The control cabinet of a mobile robot needs an outer wall. It carries small fittings but no structural load, and may weigh 20 kg. We build 100 a year.

Origin on the floor under the cabinet's centre; x forward, y toward the service side.
- The plan is 1,100 x 700 mm with 75 mm corners. The deck's underside is at z 770. Below z 244 the scanners must see out.
- The service side stays open over x ±400, at full height, for a removable panel.
- Rear: a screen with a body of 118 x 92 mm, at y 0, z 655.
- Front: two 92 mm fans with screws on an 82.5 mm square, at y ±130, z 620; an antenna stud of 19 mm at y 0, z 700.
- Service side: at x -448, stems of 22 mm with flats 20 mm apart at z 340, 430 and 600, and a 19 mm stud at z 700; at x 448, a round 22 mm stem at z 700.
- Fingers must not reach the fans.
- The wall needs no fixing holes of its own: twelve small angles, welded inside its top edge, are screwed to the deck from below. A strip welded behind each side of the service opening takes the panel's screws.

One sheet can run round all four corners, with its two ends forming the sides of the service opening. That leaves no seam on the visible faces. The flat length is about 2,670 mm and the height 526 mm.

Mass picks the gauge. In 1.5 mm DC01 the skin weighs 2.67 x 0.526 x 1.5 x 7.85 = 16.5 kg. In 2 mm it would weigh 22 kg and miss the limit.

Every opening is laser cut in the flat, then the corners are rolled to 75 mm. All openings lie on flat faces, so the rolling doesn't distort them.

- The screen's cutout is 1 mm larger than its body.
- The three flatted holes keep their switches and sockets from turning, with 0.4 mm of play.
- Each fan draws its air through nine slots only 4 mm wide, cut straight into the sheet. They keep fingers out without a separate grille.

The part in CadQuery (millimetres):

```python
"""Cabinet skin. One sheet round the four corners, open on the far side."""

import math
import cadquery as cq

CLEAR = {3: 3.4, 4: 4.5, 5: 5.5, 6: 6.6, 8: 9, 10: 11}  # ISO 273 medium
LENGTH, WIDTH, CORNER = 1100, 700, 75
DECK_Z = 770
SHEET = 1.5
SKIN_Z, PANEL_X = 244, 400
SCREEN_Z = 655
SCREEN_BODY = (118, 92, 30)
FAN = 92
FAN_HOLES = 82.5
FAN_Y = 130
FAN_Z = 620
VENT_W = 4
VENT_STEP = 8
FAR_X, ISOLATOR_Z, CHARGER_Z, RELEASE_Z, FAR_STOP_Z = 448, 340, 430, 600, 700  # on the skin beside the service panel; the antennas are level with the stop
STEM_D = 22
STEM_FLATS = 20


def outline(inset=0):
    """The body's plan, drawn in by inset."""
    return cq.Sketch().rect(LENGTH - 2 * inset, WIDTH - 2 * inset).vertices().fillet(CORNER - inset)


def on_side(side, x, z):
    """A place on the outside of a long side, looking out; its y is up."""
    return cq.Plane(origin=(x, side * WIDTH / 2, z), xDir=(-side, 0, 0), normal=(0, side, 0))


def on_end(side, y, z):
    return cq.Plane(origin=(side * LENGTH / 2, y, z), xDir=(0, side, 0), normal=(side, 0, 0))


FAR_STOP, (ISOLATOR, CHARGER, RELEASE) = on_side(1, FAR_X, FAR_STOP_Z), [on_side(1, -FAR_X, z) for z in (ISOLATOR_Z, CHARGER_Z, RELEASE_Z)]
ANTENNAS = on_side(1, -FAR_X, FAR_STOP_Z), on_end(1, 0, FAR_STOP_Z)


def fan_places():
    return [on_end(1, side * FAN_Y, FAN_Z) for side in (-1, 1)]


def fan_grille():
    """The slots and screw holes of one fan."""
    grille = cq.Sketch()
    for k in range(-4, 5):
        length = 2 * round(math.sqrt((FAN / 2 - 4) ** 2 - (k * VENT_STEP) ** 2))
        grille = grille.push([(0, k * VENT_STEP)]).slot(length - VENT_W, VENT_W).reset()
    return grille.rarray(FAN_HOLES, FAN_HOLES, 2, 2).circle(CLEAR[4] / 2).reset()


def screen_cutout():
    return cq.Sketch().rect(SCREEN_BODY[0] + 1, SCREEN_BODY[1] + 1).vertices().fillet(2)


def flatted_stem(play=0):
    """Two flats keep a switch or a socket from turning in the skin."""
    return cq.Sketch().circle((STEM_D + play) / 2).rect(STEM_FLATS + play, 2 * STEM_D, mode="i")


base = cq.Workplane("XY", origin=(0, 0, SKIN_Z))
height = DECK_Z - SKIN_Z
skin = (
    base.placeSketch(outline()).extrude(height)
    .cut(base.placeSketch(outline(SHEET)).extrude(height))
    .cut(base.center(0, WIDTH / 2).rect(2 * PANEL_X, 10).extrude(height))
)
skin = skin.cut(cq.Workplane(on_end(-1, 0, SCREEN_Z)).placeSketch(screen_cutout()).extrude(-2 * SHEET))
for place in fan_places():
    skin = skin.cut(cq.Workplane(place).placeSketch(fan_grille()).extrude(-2 * SHEET))
for place in (ISOLATOR, CHARGER, RELEASE):
    skin = skin.cut(cq.Workplane(place).placeSketch(flatted_stem(0.4)).extrude(-2 * SHEET))
for places, d in (([FAR_STOP], 22.4), (ANTENNAS, 19.4)):
    for place in places:
        skin = skin.cut(cq.Workplane(place).circle(d / 2).extrude(-2 * SHEET))

result = skin
```
